A levelling lever at the elbow of a palletizing arm swings on this fixed stub. All distances are from the arm's mounting face.

- Arm: a 66 mm boss with a 30 mm H7 hole, 9 deep, and six M6 threads on a 50 circle.
- Lever: its hub begins at 18 mm. Tapered bearings of 25 mm bore sit at 26 to 41 and 61 to 76 mm; a lip seal for a 30 mm shaft sits at 18 to 25 mm.
- The bearings' play is set from the free end by a slotted nut M25 × 1.5 with a tab washer, 8.3 mm together. A cap closes the space at 89.5 mm.
- Load: in a crash, once, 860 N m of bending at the start of the inner bearing.
- 300 a year.

The crash governs. Where the shaft steps down to 25 mm, 860 N m gives 860 000 / 1534 = 561 MPa. Plain carbon steel would bend, so I use quenched and tempered 42CrMo4, which yields from about 650. The margin is thin, for a load that comes once.

A 30 mm spigot centres the shaft and a 64 mm flange takes the six screws. The flange is 10 mm thick; with 6 mm screw heads it reaches 16 mm, which leaves 2 mm to the turning hub. The 30 mm seal land runs on to 26 mm, where its shoulder backs the inner bearing.

The journal is 24.99 mm, so the outer bearing slides when the nut sets the play. A relief groove ends the thread under that bearing, and a 5 mm keyway holds the washer's tab. The shaft stops at 87 mm, clear of the cap. Seats and thread are turned in one chucking; seats and seal land are then ground.

The model, in CadQuery:

```python
"""Crank shaft."""

import cadquery as cq

CLEAR = {3: 3.4, 4: 4.5, 5: 5.5, 6: 6.6, 8: 9, 10: 11, 12: 13.5, 14: 15.5}

SLIP = 0.03  # comes off every spigot and shaft that slides into an H7 seat
TAPER_BORE = 25
TAPER_W = 15
JOURNAL_D = TAPER_BORE - 0.01
SEAL_LAND = 30
HEAD_BOSS = -124
HEAD_BOSS_D = 66
SHAFT_SPIGOT, SHAFT_HOLES = (30, 8), (50, 6)  # diameter and length; pitch circle and count
CRANK_BEARINGS = (-150, -185)  # the face of each toward the arm; like SHAFT_END, from the robot's middle plane, where the mounting face lies at HEAD_BOSS
SHAFT_FLANGE_T, SHAFT_END = 10, -211

SHAFT_SHOULDER_Z, SHAFT_NUT_Z, SHAFT_END_Z = HEAD_BOSS - CRANK_BEARINGS[0], HEAD_BOSS - CRANK_BEARINGS[1] + TAPER_W, HEAD_BOSS - SHAFT_END
SHAFT_RELIEF, SHAFT_KEYWAY = (22.6, 3), (5, 2.2, 13)  # diameter and width; width, depth and length

# (diameter, height) points
CRANK_SHAFT_SECTION = [
    (0, -SHAFT_SPIGOT[1]),
    (SHAFT_SPIGOT[0] - 2, -SHAFT_SPIGOT[1]),
    (SHAFT_SPIGOT[0] - SLIP, 1 - SHAFT_SPIGOT[1]),
    (SHAFT_SPIGOT[0] - SLIP, 0),
    (HEAD_BOSS_D - 2, 0),
    (HEAD_BOSS_D - 2, SHAFT_FLANGE_T - 0.5),
    (HEAD_BOSS_D - 3, SHAFT_FLANGE_T),
    (SEAL_LAND, SHAFT_FLANGE_T),
    (SEAL_LAND, SHAFT_SHOULDER_Z - 1),
    (SEAL_LAND - 1, SHAFT_SHOULDER_Z),
    (JOURNAL_D, SHAFT_SHOULDER_Z),
    (JOURNAL_D, SHAFT_NUT_Z - SHAFT_RELIEF[1]),
    (SHAFT_RELIEF[0], SHAFT_NUT_Z - SHAFT_RELIEF[1]),
    (SHAFT_RELIEF[0], SHAFT_NUT_Z),
    (TAPER_BORE, SHAFT_NUT_Z),
    (TAPER_BORE, SHAFT_END_Z - 1.2),
    (TAPER_BORE - 2.4, SHAFT_END_Z),
    (0, SHAFT_END_Z),
]

shaft = (
    cq.Workplane("XZ")
    .polyline([(d / 2, z) for d, z in CRANK_SHAFT_SECTION])
    .close()
    .revolve(360, (0, 0, 0), (0, 1, 0))
)

pcd, count = SHAFT_HOLES
holes = (
    cq.Workplane("XY")
    .polarArray(pcd / 2, 0, 360, count)
    .circle(CLEAR[6] / 2)
    .extrude(SHAFT_FLANGE_T)
)

width, depth, length = SHAFT_KEYWAY
keyway = (
    cq.Workplane("XZ", origin=(0, TAPER_BORE / 2 - depth, SHAFT_END_Z))
    .slot2D(2 * length, width, 90)
    .extrude(-(depth + 1))
)

result = shaft.cut(holes).cut(keyway)
```
